In the isolated power supply of an energy meter, this former carries a primary of 130 turns of 0.14 mm wire in three layers and over it a secondary of 9 turns of 0.5 mm wire, each building up 0.7 mm. Measured from the board's face and the axis of the core's middle leg, the ferrite core is 12.6 mm wide and 3.55 mm thick and starts 2 mm up; its window starts 3.75 mm up and is at least 9 mm high and 8.9 mm across, round a leg of at most 3.7 mm. Four 0.8 mm bronze pins, to which the wire ends are dip-soldered, enter board holes 5 mm apart in two rows, the primary's 8 mm to one side and the secondary's 10.2 mm to the other, with at least 7.5 mm from the core to the secondary's pins; the yearly need is 100,000.

Thin walls, solder heat and mains voltage decide the material: glass-filled PBT V0, moulded round the four pins so that they need no pressing in.

The core's smallest window sets the outside. The flanges are 8.7 mm square and the former is 8.8 mm high, 0.2 mm under the limits. 

With 0.8 mm walls, 7.2 mm is left between the flanges. A primary layer of 44 turns takes 44 × 0.16 = 7.0 mm with grade 1 enamel, which just fits. Grade 2, up to 0.17 mm over the enamel, would take 7.5 mm and does not fit. Outward there is 1.55 mm for 1.4 mm of winding.

The former leaves no creepage margins beside the windings, so enamel alone would not isolate the secondary safely from the mains. Margins for 7.5 mm of creepage would take 3.75 mm at each flange, together more than the 7.2 mm there is. The winding's designer is therefore asked for triple-insulated wire in the secondary, 0.5 mm bare and 0.7 mm over the insulation, with the insulation whole up to the pins. Its 9 turns take 6.3 mm and fit in one layer, which builds up the 0.7 mm allowed, and the 1.4 mm notches let its ends through.

The lower flange is drawn out to 20.4 mm to reach both pin rows. The secondary's pins then stand 10.2 - 0.4 - 1.8 = 8.0 mm from the core, so 7.5 mm is kept.

The pins stand out only below this flange, clear of the winding wire. Edge notches lead the wire ends down. The pin rails stop 1.2 mm above the board and leave bare pin for soldering.

The model, in build123d:

```python
"""Bobbin. The pins stand out only under the lower flange, clear of the winder; the leads go down to them through notches."""

import math
from build123d import *

DRAFT = 0.5  # degrees by which a drafted block's walls lean in
PLAY = 0.1
TAIL = 3
CORE_Z = 2
CORE_H = 6.4
CORE_WINDOW = (9.2, 4.65)
BOBBIN_FLANGE, BOBBIN_H, BOBBIN_BORE, BOBBIN_WALL = 8.7, 8.8, 4, 0.8  # for the smallest window, 8.9 x 9, and the largest leg, 3.7
BOBBIN_ROWS, BOBBIN_PITCH, BOBBIN_RAIL, BOBBIN_FOOT, LEAD_NOTCH = (-8, 10.2), 5, 2.2, 1.2, 1.4
ON_PLANE = (Align.CENTER, Align.CENTER, Align.MIN)
BOBBIN_Z = CORE_Z + CORE_H - CORE_WINDOW[1] + PLAY / 2
BOBBIN_PIN = (0.8, TAIL + BOBBIN_Z)
BOBBIN_PINS = [(k * BOBBIN_PITCH / 2, y) for y in BOBBIN_ROWS for k in (-1, 1)]
LEAD_NOTCHES = [(k * (BOBBIN_FLANGE - LEAD_NOTCH) / 2, y - math.copysign(BOBBIN_RAIL + LEAD_NOTCH / 2, y)) for y in BOBBIN_ROWS for k in (-1, 1)]


def drafted(width, height, at, start, end, radius=0):
    """A block that is width x height at z = start and leans in toward z = end."""
    plane = Plane((*at, start), x_dir=(1, 0, 0), z_dir=(0, 0, end - start))
    with BuildPart() as block:
        with BuildSketch(plane):
            Rectangle(width, height)
        extrude(amount=abs(end - start))
        draft(block.faces().filter_by(Axis.Z, reverse=True), plane, DRAFT)
        if radius:
            fillet(block.edges().group_by(Axis.Z)[1], radius)
    return block.part


def winding_room(inside, outside, margin=0):
    """What lies between the bobbin's flanges, from inside to outside over its tube."""
    with BuildPart() as room:
        with BuildSketch(Plane.XY.offset(BOBBIN_Z + BOBBIN_WALL + margin)):
            for over, mode in ((outside, Mode.ADD), (inside, Mode.SUBTRACT)):
                size = BOBBIN_BORE + 2 * (BOBBIN_WALL + over)
                RectangleRounded(size, size, BOBBIN_WALL + over, mode=mode)
        extrude(amount=BOBBIN_H - 2 * (BOBBIN_WALL + margin))
    return room.part


def bobbin_bore():
    return drafted(BOBBIN_BORE, BOBBIN_BORE, (0, 0), BOBBIN_Z, BOBBIN_Z + BOBBIN_H)


with BuildPart() as bobbin:
    with Locations((0, 0, BOBBIN_Z)):
        Box(BOBBIN_FLANGE, BOBBIN_FLANGE, BOBBIN_H, align=ON_PLANE)
    add(winding_room(0, BOBBIN_FLANGE), mode=Mode.SUBTRACT)
    with Locations((0, sum(BOBBIN_ROWS) / 2, BOBBIN_Z)):  # the long flange keeps the pins clear of the core
        Box(BOBBIN_FLANGE, BOBBIN_ROWS[1] - BOBBIN_ROWS[0] + BOBBIN_RAIL, BOBBIN_WALL, align=ON_PLANE)
    for y in BOBBIN_ROWS:
        add(drafted(BOBBIN_PITCH + BOBBIN_RAIL, BOBBIN_RAIL, (0, y), BOBBIN_Z, BOBBIN_FOOT))
        add(drafted(2 * BOBBIN_WALL, BOBBIN_RAIL, (0, y), BOBBIN_Z, 0))
    add(bobbin_bore(), mode=Mode.SUBTRACT)
    with Locations(*[(x, y, BOBBIN_Z) for x, y in LEAD_NOTCHES]):
        Box(LEAD_NOTCH, LEAD_NOTCH, BOBBIN_WALL, align=ON_PLANE, mode=Mode.SUBTRACT)
    with Locations(*BOBBIN_PINS):
        Cylinder(BOBBIN_PIN[0] / 2, BOBBIN_Z, align=ON_PLANE, mode=Mode.SUBTRACT)

result = bobbin.part
```
